Four leads come out of the open end of a hollow wheel axle and then flex as the wheel moves up and down. Something at the mouth has to grip them, so that no pull or rubbing reaches the motor.
- Axle: 10 mm bore with a 0.5 mm chamfer at the mouth; the end face is 14 mm across.
- Leads: three phase wires of 1.9 mm and one sensor lead of 3.6 mm, threaded through before their plugs are fitted.
- After this piece is in, a nut with an M16 x 1.5 thread still has to pass over it.
- Surroundings: floor dust, some damp, a warm motor.
- It goes in by hand, without glue.
- Quantity: 600 a year.

The grip has to come from the fit alone, so this is a rubber plug larger than its hole. EPDM stands the damp and warmth, and moulding gives all four holes at once.

The plug is 10.5 mm in a 10 mm bore. Pressing it in squeezes the rubber on to the leads, whose holes are moulded at the leads' own sizes. One shared hole would leave gaps between round wires and hold none of them well. The three phase holes lie on an arc of 2.9 mm radius, with the sensor lead opposite. That leaves at least 1 mm of rubber between holes and, on the full diameter, 1.4 mm outside them.

It reaches 10 mm into the axle, and the last 1.5 mm tapers to 9 mm so it starts easily. A head 2 mm thick stops it at the mouth. At 13 mm across, the head stays inside the 14 mm end face, so the nut passes over it.

CAD program (CadQuery, mm):

```python
"""Lead grommet."""

import math
import cadquery as cq

AXLE_BORE = 10
PHASE_D, HALL_LEAD_D = 1.9, 3.6
GRIP_D, GRIP_L, GRIP_HEAD, GRIP_HEAD_T = 10.5, 10, 13, 2  # the lead grommet as moulded: the axle's bore squeezes it on to the leads
GRIP_PHASES, GRIP_HALL = [(2.9 * math.cos(math.radians(a)), 2.9 * math.sin(math.radians(a))) for a in (-62, 0, 62)], (-2, 0)


def turned(profile):
    """A round piece, from the corners (diameter, z) of its half section."""
    return cq.Workplane("XZ").polyline([(d / 2, z) for d, z in profile]).close().revolve(360, (0, 0), (0, 1))


grommet = (  # each lead has a hole of its own size
    turned([(0, GRIP_L), (AXLE_BORE - 1, GRIP_L), (GRIP_D, GRIP_L - 1.5), (GRIP_D, 0), (GRIP_HEAD, 0), (GRIP_HEAD, 0.5 - GRIP_HEAD_T), (GRIP_HEAD - 1, -GRIP_HEAD_T), (0, -GRIP_HEAD_T)])
    .copyWorkplane(cq.Workplane("XY", origin=(0, 0, GRIP_L)))
    .pushPoints(GRIP_PHASES)
    .hole(PHASE_D)
    .pushPoints([GRIP_HALL])
    .hole(HALL_LEAD_D)
)

result = grommet
```
